This wheel drives a rubber track belt by the lugs on its inside. Two smooth drums beside it carry the belt.

- Shaft: 15 mm, with a 5 × 5 × 36 mm key that is centred on this part. Datum: the shaft's axis.
- Drums: 97 mm across, one clamped against each side, with their faces 20 mm apart.
- Belt: the lugs are 20 mm apart along its cord, which runs 2.5 mm outside the drums' surface.
- Lugs: 18 mm wide and 6 mm high, 7.7 mm thick at the root and 3.6 mm at the tip.
- The belt's back must rest on the drums, not on this wheel.
- Torque 10 N m, peak 20, both ways, at 50 rpm.
- Water and fine grit.
- The robot is lifted by hand, so spare weight counts.
- 600 a year.

First the tooth count: the cord runs at 48.5 + 2.5 = 51 mm radius, so one turn takes 320 mm of belt, which is 16 lugs.

The wheel is 96 mm across, half a millimetre below the drums all round, so they carry the belt. Each gap has a round bottom of 3.5 mm radius, 41.5 mm from the axis. The lug's tip comes to 42.5 mm and doesn't touch. The flanks open by 22° each, a little more than the lug's own, which leaves about 1 mm on each side for grit and for lugs that come in at an angle.

At 20 N m the key presses with 20,000 / 7.5 = 2,670 N on 20 × 2 mm of keyway: 67 MPa. Plastic would creep there; 6061-T6 doesn't.

It is turned as a disc, and the gaps are milled. Six 20 mm holes save weight. They leave 4.5 mm under the tooth gaps, and the keyway lies between two of them.

The model, in build123d:

```python
"""Sprocket."""

from math import cos, radians, sin
from build123d import *

B6002 = (15, 32, 9)
HUB_KEYWAY = 2.3
HUB_KEY_W = 5.08
DRUM_D = 97
GROOVE_W = 20
TEETH = 16
CUT = Mode.SUBTRACT


def polar(r, angle, centre=(0, 0)):
    return centre[0] + r * cos(radians(angle)), centre[1] + r * sin(radians(angle))


def bolt_circle(pcd, count, start=0):
    return [polar(pcd / 2, start + k * 360 / count) for k in range(count)]


def keyed_bore(d):
    with BuildSketch() as bore:
        Circle(d / 2)
        Rectangle(d / 2 + HUB_KEYWAY, HUB_KEY_W, align=(Align.MIN, Align.CENTER))
    return bore.sketch


SPROCKET_D, GAP_R, GAP_AT, GAP_FLARE = DRUM_D - 1, 3.5, 45, 22
SPROCKET_HOLES, SPROCKET_HOLE_D = bolt_circle(54, 6, 30), 20

flank = polar(GAP_R, 90 + GAP_FLARE, (GAP_AT, 0))
mouth = polar(8, GAP_FLARE, flank)
with BuildPart() as sprocket:
    with BuildSketch():
        Circle(SPROCKET_D / 2)
        with PolarLocations(0, TEETH):
            Polygon(flank, (flank[0], -flank[1]), (mouth[0], -mouth[1]), mouth, align=None, mode=CUT)
        with PolarLocations(GAP_AT, TEETH):
            Circle(GAP_R, mode=CUT)
        with Locations(SPROCKET_HOLES):
            Circle(SPROCKET_HOLE_D / 2, mode=CUT)
        add(keyed_bore(B6002[0]), mode=CUT)
    extrude(amount=GROOVE_W)

result = sprocket.part
```
